Fabric bellows cover the guide rail along the right side of a laser cutting table. Sparks fly at them from the table; this part keeps the sparks off.

Datum: the inner face and the top of the bed's right beam.

- The bellows' near side is 17 mm outboard of that face. They reach 95 mm above the beam's top, and run 4518 mm between fixed end plates.
- A carriage plate travels over the part, with its underside 90 mm above the beam's top.
- The beam's edge between that face and its top is rounded to 20 mm.
- Cross members meet the inner face, flush with the beam's top: 20 mm bars centred 35, 1215, 2395 and 3575 mm from the front end plate, and 200 mm tubes centred at 3700 and 4350 mm. The face is free around six M6 threads, 37 mm below the top; the first is 160 mm from the front end plate, the others follow at 800 mm.
- Below 90 mm under the top, the face is taken by scrap hoppers.
- 200 a year.

Sparks call for metal, and 4.5 m of it must stay straight with six screws. I take 2 mm steel sheet, laser-cut and folded once, then painted.

The upright wall rises to 86 mm above the beam, 4 mm below the travelling plate. A 17 mm flange at its top turns toward the bellows and ends 2 mm short of them. It closes the slot from above, and stiffens the long free edge.

The wall lies flat on the beam's inner face and reaches 52 mm down it, which leaves 15 mm below each screw and stays clear of the hoppers. Tabs at the six threads would hold it as well, but the beam's edge is rounded: under a wall that ended 2 mm above the beam between its tabs, a slot of about 10 mm would stay open, and sparks would pass through it to the rail and the bellows. So the wall is cut back to 2 mm above the beam's top only at the cross members, with 10 mm to spare on each side for their welds. The last bar and the first tube stand 15 mm apart and share one notch. The holes are 6.6 mm. At 4515 mm the guard fits between the end plates with a little room at each end.

The notches still leave gaps 10 to 15 mm wide beside the cross members, and 2 mm high over them, and sparks would find these too. Once the guard is screwed on, they are filled with fire-resistant sealant. It has to be cut through before the guard comes off again, and renewed afterwards.

The part in build123d (millimetres):

```python
"""Guard right."""

from functools import cache
from build123d import *

CLEAR = {3: 3.4, 4: 4.5, 5: 5.5, 6: 6.6, 8: 9, 10: 11, 20: 22}
UP = (0, 0, 1)
RIGHT = (1, 0, 0)
REAR = (0, 1, 0)
SIDES = (-1, 1)
SKIN = 2
DECK_DEPTH = 238
SEAM = 2
HANGER_Y = range(400, 4401, 800)
REAR_DECK_Y = (3848, 4758)
GUARD_TOP, GUARD_FLANGE, GUARD_SCREW_Z = 778, 17, 655
BED_Z = 692
CROSS_MEMBERS = [(275, 20), (1455, 20), (2635, 20), (3815, 20), (3940, 200), (4590, 200)]  # y of the middle, and width
WELD_ROOM = 10  # beside each cross member; filled with sealant once the guard is screwed on


def aim(point, way):
    """A place whose z axis points along way."""
    return Plane(point, x_dir=REAR if way[0] else RIGHT, z_dir=way).location


def at_y(y):
    """Sketches on it are (x, z), and a positive extrusion runs to the front."""
    return Plane.XZ.offset(-y)


def block(x, y, z, mode=Mode.ADD):
    with Locations((sum(x) / 2, sum(y) / 2, sum(z) / 2)):
        Box(abs(x[1] - x[0]), abs(y[1] - y[0]), abs(z[1] - z[0]), mode=mode)


def drilled(d, depth, spots, face=UP):
    """Holes from the spots, on a face that looks that way."""
    with Locations(*[aim(spot, face) for spot in spots]):
        Cylinder(d / 2, depth, align=(Align.CENTER, Align.CENTER, Align.MAX), mode=Mode.SUBTRACT)


def outline(*points):
    """A flat outline; a third number rounds that corner."""
    flat = [p[:2] for p in points]
    turn = sum(a[0] * b[1] - a[1] * b[0] for a, b in zip(flat, flat[1:] + flat[:1]))
    with BuildSketch() as shape:
        Polygon(*(flat if turn > 0 else flat[::-1]), align=None)
        for point in points:
            if len(point) > 2:
                fillet(shape.vertices().sort_by_distance(point[:2])[0], point[2])
    return shape.sketch


def folded(points, t, radii=None):
    """The section of a folded strip: the points run along one face, and the metal lies to their left."""
    line = [Vector(p) for p in points]
    ways = [(b - a).normalized() for a, b in zip(line, line[1:])]
    lefts = [Vector(-way.Y, way.X) for way in ways]
    near, far = [points[0]], [tuple(line[0] + lefts[0] * t)[:2]]
    for k, inner in enumerate(radii or [t] * (len(points) - 2)):
        turns_left = ways[k].cross(ways[k + 1]).Z > 0
        corner = line[k + 1] + (lefts[k] + lefts[k + 1]) * (t / (1 + lefts[k].dot(lefts[k + 1])))
        near.append((*points[k + 1], inner + t * turns_left))
        far.append((corner.X, corner.Y, inner + t * (not turns_left)))
    return outline(*near, points[-1], tuple(line[-1] + lefts[-1] * t)[:2], *far[::-1])


@cache
def make_guard_right():
    """Keeps sparks off the bellows; its wall lies on the beam's inner face, x = 0, and is notched for the cross members. The beam's top is z = 692, and the front end plate y = 240."""
    low, y0, y1 = GUARD_SCREW_Z - 15, DECK_DEPTH + 2 * SEAM, REAR_DECK_Y[1] - 1
    with BuildPart() as guard:
        with BuildSketch(at_y(y0)):
            add(folded([(GUARD_FLANGE - SKIN, GUARD_TOP), (-SKIN, GUARD_TOP), (-SKIN, low)], SKIN))
        extrude(amount=y0 - y1)
        for y, width in CROSS_MEMBERS:
            block((-SKIN, 0), [y + s * (width / 2 + WELD_ROOM) for s in SIDES], (low, BED_Z + 2), Mode.SUBTRACT)
        drilled(CLEAR[6], SKIN, [(0, y, GUARD_SCREW_Z) for y in HANGER_Y], RIGHT)
    return guard.part


result = make_guard_right()
```
